Design the floor plate of a 760 N wheeled indoor robot, 1,500 a year. From the body's centre (x right, y rearward, z up from the plate's underside, mm) it carries M10 posts at (±172, −172) and (±157, 175), about 190 N each, the rear pair standing on castors that bolt up through the same holes; 20 x 50 pivot blocks on M6 at (±122.2, −133/−99); M6 pillars at (±122.2, −75); M4 screws for a battery tray (±97, 27/107/187), clamp (±20, 221), motor driver (±72, 5/65), hatch pins (±217.5, 70) and clips (±103, −10); M3 board posts at (0/±90.5, 116.5/197.5); and 20 mm cable bushes at (0, −38) and (−100, 219). Wheels 140 x 45 at (±182.5, −20, −48) rise 10.5 mm, covers leave 451 x 491, or 440 wide ahead of y = −120, a charging unit fills x −60 to 68 ahead of y = −222, and the hatch's level M4 screws meet the plate at (±130, 246, −20).

One flat plate can take all these fixings, so I laser cut it from 4 mm S235 steel and paint it black. A front post stands about 50 mm from its pivot block. Its 190 N, carried by a strip only as wide as the 50 mm block, gives 190 x 50 / 133 = 71 MPa, well under the steel's 235. Four millimetres also holds more than five turns of an M4 thread, so most units screw straight in; the M3 board posts clinch into 4.2 mm holes.

Each wheel gets an open bay 148 mm long that starts 3.5 mm inside the tyre. The front is 434 mm wide and the rear 450, to suit the covers. A bay 160 mm wide and 32 mm deep clears the charging unit.

The hatch screws come in level, so two 24 mm tabs are bent down at the rear and threaded M4. Their inside bend radius equals the thickness, and notches beside them free the bends.

The part in CadQuery (millimetres):

```python
"""Chassis. Two tabs, bent down at the rear, lie against the hatch and take its screws."""

from math import cos, radians, sin, tan
import cadquery as cq

WIDTH = 460
DEPTH = 500
CORNER = 50
SIDE, REAR = WIDTH / 2, DEPTH / 2
DEEP_DRAFT = 0.6
CLEAR = {2: 2.4, 3: 3.4, 4: 4.5, 5: 5.5, 6: 6.6, 10: 10.5, 18: 18.5}
CLINCH_HOLE = 4.2
GROMMET = 20
BUSH_FLANGE = 1
SKIRT = 31
BASE_FLARE = 1
HATCH_WALL = 4.2
HATCH_X = 130
HATCH_Z = 98
HATCH_PINS = [(s * 217.5, 70) for s in (1, -1)]
TAB_W, TAB_FOOT, TAB_ROOT = 24, 88, 232  # the chassis' tabs for the hatch screws
CHASSIS_Z, CHASSIS_T, CHASSIS_INSET, NOSE_INSET = 118, 4, 5, 13  # the nose is narrower, to pass the lights
WHEEL_BAY, BAY_R, CONTACT_BAY, CHASSIS_WINDOW, CHASSIS_WINDOW_Y = 148, 4, (160, 90, 6), (160, 70, 20), -145
CHASSIS_WIRES = [(0, -38), (-100, 219)]
POSTS = [(s * x, y) for x, y in ((172, -172), (157, 175)) for s in (1, -1)]  # the rear pair stands over the rear castors
WHEEL_W = 45
WHEEL_Y = -20
TRACK = 365
WHEEL_ROOM = 3.5
BOGIE_X = 146
BOGIE_Y = -116
BOGIE_T = 25
END_PLAY = 0.3
BEAM_END = BOGIE_X + BOGIE_T / 2 + BUSH_FLANGE + END_PLAY
BLOCK = (20, 50, 60)
BLOCK_HOLES = 34
PILLAR_Y = -75
BLOCK_X = 2 * BOGIE_X - BEAM_END - BLOCK[0] / 2
PACK = (165, 200, 85)
PACK_Y = 107
PACK_HOLES = (194, 80)
CLAMP_HOLES = [(-20, 14), (20, 14)]
DRIVER_Y = 35
DRIVER_HOLES = (144, 60)
POWER_BOARD_Y = 157
POWER_HOLES = [(x, y) for x in (-90.5, 0, 90.5) for y in (-40.5, 40.5)]
CHASSIS_CLIPS = [(x, -10) for x in (103, -103)]
SIDES = (1, -1)


def grid(dx, dy, x=0, y=0):
    return [(x + s * dx / 2, y + t * dy / 2) for s in SIDES for t in SIDES]


DRIVER_SCREWS = grid(*DRIVER_HOLES, 0, DRIVER_Y)
BLOCK_SCREWS = grid(2 * BLOCK_X, BLOCK_HOLES, 0, BOGIE_Y)
PILLARS = [(s * BLOCK_X, PILLAR_Y) for s in SIDES]
TRAY_SCREWS = [(s * PACK_HOLES[0] / 2, PACK_Y + t * PACK_HOLES[1]) for s in SIDES for t in (-1, 0, 1)]
CLAMP_SCREWS = [(x, y + PACK_Y + PACK[1] / 2) for x, y in CLAMP_HOLES]
CHASSIS_THREADS = TRAY_SCREWS + CLAMP_SCREWS + HATCH_PINS + DRIVER_SCREWS + CHASSIS_CLIPS
POWER_POSTS = [(x, y + POWER_BOARD_Y) for x, y in POWER_HOLES]


def slab(width, depth, radius, x=0, y=0):
    """A piece of the sheet's thickness with rounded corners."""
    return cq.Workplane("XY").center(x, y).rect(width, depth).extrude(CHASSIS_T).edges("|Z").fillet(radius)


def plan(inset):
    return slab(WIDTH - 2 * inset, DEPTH - 2 * inset, CORNER - inset)


def base_inset(z):
    return (z - SKIRT) * tan(radians(DEEP_DRAFT)) - BASE_FLARE


knee, foot = [(REAR - base_inset(z) - HATCH_WALL - CHASSIS_T / 2, z - CHASSIS_Z) for z in (CHASSIS_Z + CHASSIS_T / 2, TAB_FOOT)]
lean = (cos(radians(DEEP_DRAFT)), sin(radians(DEEP_DRAFT)))  # square to the hatch, in y and z


def tab(x):
    """A bent tab: knee and foot lie on the middle of the metal, the inside radius is the sheet's thickness."""
    half = CHASSIS_T / 2
    mitre = half * tan(radians(90 - DEEP_DRAFT) / 2)
    outer = (knee[0] + mitre, CHASSIS_T)
    inner = (knee[0] - mitre, 0)
    section = [
        (TAB_ROOT, CHASSIS_T),
        outer,
        (foot[0] + half * lean[0], foot[1] + half * lean[1]),
        (foot[0] - half * lean[0], foot[1] - half * lean[1]),
        inner,
        (TAB_ROOT, 0),
    ]
    return (
        cq.Workplane("YZ", origin=(x, 0, 0))
        .polyline(section)
        .close()
        .extrude(TAB_W / 2, both=True)
        .edges(cq.selectors.NearestToPointSelector((x, *outer)))
        .fillet(2 * CHASSIS_T)
        .edges(cq.selectors.NearestToPointSelector((x, *inner)))
        .fillet(CHASSIS_T)
    )


def tab_hole(x):
    seat = cq.Plane(
        origin=(x, REAR - base_inset(HATCH_Z), HATCH_Z - CHASSIS_Z),
        xDir=(1, 0, 0),
        normal=(0, *lean),
    )
    return cq.Workplane(seat).workplane(offset=-HATCH_WALL).circle(4 / 2).extrude(1.5 * CHASSIS_T, both=True)


front = cq.Workplane("XY").box(WIDTH, DEPTH, CHASSIS_T, centered=(True, False, False)).translate((0, WHEEL_Y - DEPTH, 0))
chassis = plan(CHASSIS_INSET).cut(front).union(plan(NOSE_INSET))

for s in SIDES:
    chassis = chassis.cut(slab(SIDE, WHEEL_BAY, BAY_R, s * (TRACK / 2 - WHEEL_W / 2 - WHEEL_ROOM + SIDE / 2), WHEEL_Y))
    chassis = chassis.cut(slab(TAB_W + 3 * CHASSIS_T, 2 * (REAR - TAB_ROOT), CHASSIS_T / 2, s * HATCH_X, REAR))
for size, y in ((CONTACT_BAY, -REAR), (CHASSIS_WINDOW, CHASSIS_WINDOW_Y)):
    chassis = chassis.cut(slab(*size, 0, y))
for d, places in ((CLEAR[10], POSTS), (CLEAR[6], BLOCK_SCREWS + PILLARS), (4, CHASSIS_THREADS), (CLINCH_HOLE, POWER_POSTS), (GROMMET, CHASSIS_WIRES)):
    chassis = chassis.cut(cq.Workplane("XY").pushPoints(places).circle(d / 2).extrude(CHASSIS_T))

for s in SIDES:
    chassis = chassis.union(tab(s * HATCH_X)).cut(tab_hole(s * HATCH_X))

result = chassis
```
